This is the smallest of twelve fixed cylinders in a variable vacuum capacitor. Moving cylinders slide past it inside and outside without touching.

From the ledge on which it stands (z = 0):
- it is held on its outside by a bore of 72.42 mm, 1.2 mm deep;
- the inner moving cylinder is 71.0 mm outside and comes down to z = 2;
- the outer one is 73.2 mm inside and comes down to z = 3.2;
- the moving support comes down to z = 15 and must stay at least 1.5 mm away;
- overlap with each neighbour at the lowest position: at least 9 mm.

The test voltage is 8 kV peak, and the mean field may reach 25 kV/mm with all parts centred. Sharp edges would start a discharge. High vacuum; 2,000 a year.

There is 1.1 mm between the two moving walls. A 0.3 mm wall, 72.4 mm outside, leaves 0.4 mm on each side, or 20 kV/mm at 8 kV. A thicker wall would take that straight from the gaps.

A length of 13 mm overlaps the inner neighbour by 11 mm and the outer by 9.8 mm, and stops 2 mm short of the moving support.

Oxygen-free copper strip is cut to length, rolled round, butt-welded and sized. The wall then comes from the strip's gauge and not from a cut on a flimsy tube. The bore at the foot, with 0.02 mm of play, holds the cylinder round. Electropolishing rounds all the rims to 0.1 mm against field emission.

The part in OpenSCAD (millimetres):

```openscad
// Fixed electrode A.

$fn = 360;

// All twelve pairs together give 139 pF per mm of overlap.
PAIRS = 12;
FIRST_D = 71;
WALL = 0.3;
GAP = 0.4;
CYLINDER_L = 13;
TIP_R = 0.1;

STEP_D = 4 * (WALL + GAP);
MOVING_DS = [for (k = [0 : PAIRS - 1]) FIRST_D + k * STEP_D];
FIXED_DS = [for (d = MOVING_DS) d + STEP_D / 2];

// An electrode, rolled from strip and butt-welded; its edges are polished round against field emission.
module make_cylinder(d) {
    rotate_extrude()
        translate([d / 2 - WALL, 0])
            offset(r = TIP_R, $fn = 32)
                offset(delta = -TIP_R)
                    square([WALL, CYLINDER_L]);
}

make_cylinder(FIXED_DS[0]);
```
